Four rails carry a battery sphere, its plates and foam inside the nose section of a flooded vehicle. Distances run aft from the forward ring's face.

- Forward ring: a 15.9 mm pin, 232.3 mm from the hull's axis, stands out 30 mm. The rail slides on it through a flanged plastic bush, 16 x 18 x 16 mm, flange 24 x 1 mm.
- Aft ring: face at 1,224 mm, one M10 screw in line with the pin, reaching 19 mm into the rail.
- At 6,000 m the rings come 7 mm closer together.
- Three plastic plates, mid-planes at 475, 795 and 1,136 mm, have notches 51.3 mm wide whose floors lie 219.6 mm from the hull's axis. Each is held by an 8 mm radial dowel pressed into the rail.
- Nothing beyond 247 mm from the axis.
- Worst load per rail: 160 N at each of the first two plates, 100 N spread between the second and third.
- A zinc anode on an M8 screw at 76 mm.
- Eight a year, in sea water.

The notches and the 247 mm limit fit a stock bar of 50.8 x 25.4 mm, with 0.25 mm of play a side. Sawing and drilling 6061-T6 bar is all that the part needs, and hard anodising and the zinc anode protect it from the sea. The anode's seat, the threads, the bush's bore and the dowel holes are masked before anodising: the coat insulates, and would narrow the holes by some 0.05 mm.

The load bends it with about 87 N m. As the rails stand at 45°, both directions share that, and the stress at a dowel hole is about 19 MPa, far below the yield of 276. The bar sags some 2 mm.

The rail is 1,209 mm long and starts 15 mm behind the forward ring. After the bush's 1 mm flange, 14 mm of slide remain for the 7 mm needed. The 18 mm bore is 32 mm deep, so that the pin never reaches its floor. The aft end is tapped M10, 26 mm deep.

The dowel holes are reamed to 7.98 mm for a press fit. An M8 hole passes right through for the anode.

The model, in FreeCAD:

```python
"""Fore rail. Its forward end lies on z = 0, 15 mm aft of the forward ring's face; z runs aft and x points away from the hull's axis.

The stations below count from the vehicle's nose, where that ring's face lies at 364.
"""

import FreeCAD as App
import Part
from FreeCAD import Vector

NOSE_JOINT, MID_JOINT = 352, 1600
BAND = 12  # a ring's flange: two of them make a dark band
FORE_LEN = MID_JOINT - NOSE_JOINT - 2 * BAND
RAIL = 25.4
RAIL_W = 50.8
RAIL_GAP = 15
RAIL_BORE = 32
RAIL_BUSH = (16, 18, 16, 24, 1)
RAIL_ANODE_X = 440
FRAME_T = 20
FRAME_PIN = (8, 45)
FOAM_T = 90
THIN_FOAM_T = 50
FORE_SLABS, FORE_PARTITION = 3, 1490  # frames are placed by their forward faces
FORE_BAY = FORE_PARTITION - FORE_SLABS * FOAM_T - THIN_FOAM_T - 1
CRADLE_AT = 150
FORE_BATTERY_X = FORE_BAY - FRAME_T - CRADLE_AT
PITCH = {3: 0.5, 4: 0.7, 5: 0.8, 6: 1, 8: 1.25, 10: 1.5, 12: 1.75}
PRESS = 0.02
INWARD = Vector(-1, 0, 0)
FORWARD = Vector(0, 0, -1)
AFT = Vector(0, 0, 1)


def drilled(shape, place, direction, d, depth):
    return shape.cut(Part.makeCylinder(d / 2, depth, place, direction))


def tapped(shape, place, direction, d, depth):
    """Blind threads: the tap drill runs three pitches deeper."""
    shape = drilled(shape, place, direction, d, depth)
    return drilled(shape, place, direction, round(d - PITCH[d], 1), depth + 3 * PITCH[d])


def cradles(x):
    return x - CRADLE_AT - FRAME_T, x + CRADLE_AT


def rail(start, length, frames):
    """Starts a rail: one end is screwed to a ring, the other holds the bush for its pin."""
    bar = Part.makeBox(RAIL, RAIL_W, length, Vector(-RAIL / 2, -RAIL_W / 2, 0))
    for x in frames:
        place = Vector(RAIL / 2, 0, x + FRAME_T / 2 - start)
        bar = drilled(bar, place, INWARD, FRAME_PIN[0] - PRESS, RAIL)
    bar = tapped(bar, Vector(0, 0, length), FORWARD, 10, 26)
    return drilled(bar, Vector(0, 0, 0), AFT, RAIL_BUSH[1], RAIL_BORE)


def make_fore_rail():
    start = NOSE_JOINT + BAND + RAIL_GAP
    bar = rail(start, FORE_LEN - RAIL_GAP, [*cradles(FORE_BATTERY_X), FORE_PARTITION])
    return drilled(bar, Vector(RAIL / 2, 0, RAIL_ANODE_X - start), INWARD, 8, RAIL)


result = make_fore_rail()
Part.show(result)
```
